- Turning core of a hot-air brush; it holds the bristles and lets air out between them.
- Datum: the end cap's clamping face; distances run back along the axis.
- End cap: one 2.9 mm screw on the axis. Its rim ends at 4.5. Its fork, 5.1 mm wide, reaches to 7.5 over the front of one rib and keeps the sleeve's holes in line with the tufts.
- Metal sleeve: 38.8 mm bore, 1 to 104. The ring behind it has a 36.4 mm bore and needs a stop at 107.
- Fixed collar: 37.8 mm bore from 109.6 to 112.1, wider behind; it must stay captive. A fixed part begins at 114.6.
- Fixed rod: 19.3 mm across at 28, 21.1 mm at 117.5. The head slides off it.
- Drive coupling: 19 mm across, 13.5 to 26.8, six grooves 4.3 mm wide with a 15.3 mm floor; it slides 0.8 mm forward.
- 78 tufts, 1.8 mm across: six rows of 13 at 7.3 mm pitch, middle at 52.5, anchored 4 mm deep.
- 0.46 N m; 50 N sideways anywhere on the sleeve; air to 127 °C from behind, cooling air from inside the rod.
- 200,000 a year.

Strength in hot air and a good grip on wire anchors point to glass-filled nylon. Six ribs carry the six rows and leave the rest open to the air.

Each rib is 4.8 mm wide, which leaves 1.5 mm on both sides of a 1.8 mm tuft hole and about as much under it. Four slides form the ribs round a core, and the holes are drilled before tufting.

A hub with a 20 mm bore runs on the rod's front, and a 37.4 mm journal runs in the collar. The bearings lie about 78 mm apart, so even at the sleeve's front end the 50 N load puts only about 71 N on the hub. A 39.4 mm flange behind the collar's lip keeps it captive.

In the socket, six lands 4 mm wide take the torque. Their last 3 mm are pointed, so they find the coupling's grooves at any angle. The bore widens behind the hub to lead the rod in. A 3 mm gap between socket and hub lets the cooling air out.

The model, in CadQuery:

```python
"""Bristle carrier. Six ribs join the coupling's socket, the hub that runs on the rod, and the neck. The motor's cooling air leaves between socket and hub.
z runs back along the axis, and the end cap's clamping face is at z = 6."""

import cadquery as cq

PLAY = 0.2  # between mouldings that move
SLEEVE_Z = 7
BASE_Z = 110
BARREL_MID_Z = (SLEEVE_Z + BASE_Z) / 2
ROWS, TUFTS, TUFT_PITCH = 6, 13, 7.3
TUFT_ZS = [BARREL_MID_Z + (k - TUFTS // 2) * TUFT_PITCH for k in range(TUFTS)]
TUFT_ROOT_R = 14.1
TUFT_D = 1.8
CAP_BOSS_Z = 6
RIB_R, RIB_BORE_R, RIB_W, RIB_Z = 18.1, 12, 4.8, 11
SOCKET_Z, SOCKET_END_Z, HUB_Z, HUB_END_Z = 17, 31.5, 34.5, 52
HUB_R, HUB_BORE_R, FUNNEL_Z = 11.6, 9.95, 44
NECK_Z, NECK_BORE_R, SHOULDER_Z = 108, 16.7, 113
JOURNAL_R, FLANGE_R, FLANGE_Z, CARRIER_END_Z = 18.7, 19.7, 118.3, 120
NOSE_BORE_R = 18.15
CLUTCH_R = 7.6
SPLINE_W = 4
SPLINE_POINT = 3
BIG_PILOT_D = 2.35  # for 2.9 mm tapping screws


def core(*points):
    """A solid of revolution about z through the points (r, z), filled to the axis."""
    profile = [(0, points[0][1]), *points, (0, points[-1][1])]
    return cq.Workplane("XZ").polyline(profile).close().revolve(360, (0, 0, 0), (0, 1, 0))


def carrier_bore():
    """A funnel leads the rod from the ribs into the hub."""
    return core((HUB_BORE_R - 0.2, SOCKET_Z), (HUB_BORE_R + 0.1, FUNNEL_Z), (RIB_BORE_R - 0.55, HUB_END_Z), (RIB_BORE_R, NECK_Z - 4),
                (NECK_BORE_R, NECK_Z), (NECK_BORE_R + 0.12, FLANGE_Z - 1), (NOSE_BORE_R, CARRIER_END_Z))


def splines(*rows):
    """One land between each two ribs, lofted through rows (z, inner radius, width)."""
    sections = [
        cq.Wire.makePolygon(
            [cq.Vector(r, -wide / 2, z), cq.Vector(HUB_R - 1, -wide / 2, z), cq.Vector(HUB_R - 1, wide / 2, z), cq.Vector(r, wide / 2, z)],
            close=True,
        )
        for z, r, wide in rows
    ]
    spline = cq.Workplane(obj=cq.Solid.makeLoft(sections, True))
    return [spline.rotate((0, 0, 0), (0, 0, 1), (k + 0.5) * 360 / ROWS) for k in range(ROWS)]


drilled = True

land, foot = CLUTCH_R + PLAY, RIB_W / 2 + 0.1
rib = (
    cq.Workplane("XY", origin=(0, 0, RIB_Z))
    .polyline([(HUB_BORE_R - 1, -foot), (RIB_R, -RIB_W / 2), (RIB_R, RIB_W / 2), (HUB_BORE_R - 1, foot)])
    .close()
    .extrude(NECK_Z - RIB_Z)
    .intersect(cq.Workplane("XY", origin=(0, 0, RIB_Z)).circle(RIB_R - 0.05).extrude(NECK_Z - RIB_Z))
    .cut(core((HUB_R - 1, RIB_Z), (HUB_R - 1, SOCKET_Z)))
)
if drilled:
    tuft = (
        cq.Workplane("XZ")
        .polyline([(TUFT_ROOT_R - 0.3 * TUFT_D, 0), (TUFT_ROOT_R, TUFT_D / 2), (TUFT_ROOT_R + 5, TUFT_D / 2), (TUFT_ROOT_R + 5, 0)])
        .close()
        .revolve(360, (0, 0, 0), (1, 0, 0))
    )
    for z in TUFT_ZS:
        rib = rib.cut(tuft.translate((0, 0, z)))

carrier = (
    core((3, CAP_BOSS_Z), (3.1, SOCKET_Z - 2), (HUB_R - 1.7, SOCKET_Z - 2), (HUB_R - 1.6, RIB_Z), (HUB_R, RIB_Z), (HUB_R, SOCKET_END_Z - 0.2), (HUB_R - 2, SOCKET_END_Z))
    .union(core((HUB_R - 2, HUB_Z), (HUB_R, HUB_Z + 0.2), (HUB_R, FUNNEL_Z), (RIB_BORE_R + 0.5, HUB_END_Z - 0.05), (HUB_R - 1, HUB_END_Z)))
    .union(core((RIB_R, NECK_Z), (RIB_R, SHOULDER_Z), (JOURNAL_R, SHOULDER_Z), (JOURNAL_R, FLANGE_Z), (FLANGE_R, FLANGE_Z), (FLANGE_R, CARRIER_END_Z)))
)
for k in range(ROWS):
    carrier = carrier.union(rib.rotate((0, 0, 0), (0, 0, 1), k * 360 / ROWS))
carrier = carrier.cut(carrier_bore())
for spline in splines((SOCKET_Z, land, SPLINE_W), (SOCKET_END_Z - SPLINE_POINT - 0.2, land + 0.13, SPLINE_W - 0.25), (SOCKET_END_Z - 0.2, land + 0.2, 0.4)):
    carrier = carrier.union(spline)
carrier = carrier.cut(core((BIG_PILOT_D / 2, CAP_BOSS_Z), (BIG_PILOT_D / 2 - 0.08, SOCKET_Z - 1.5)))

result = carrier
```
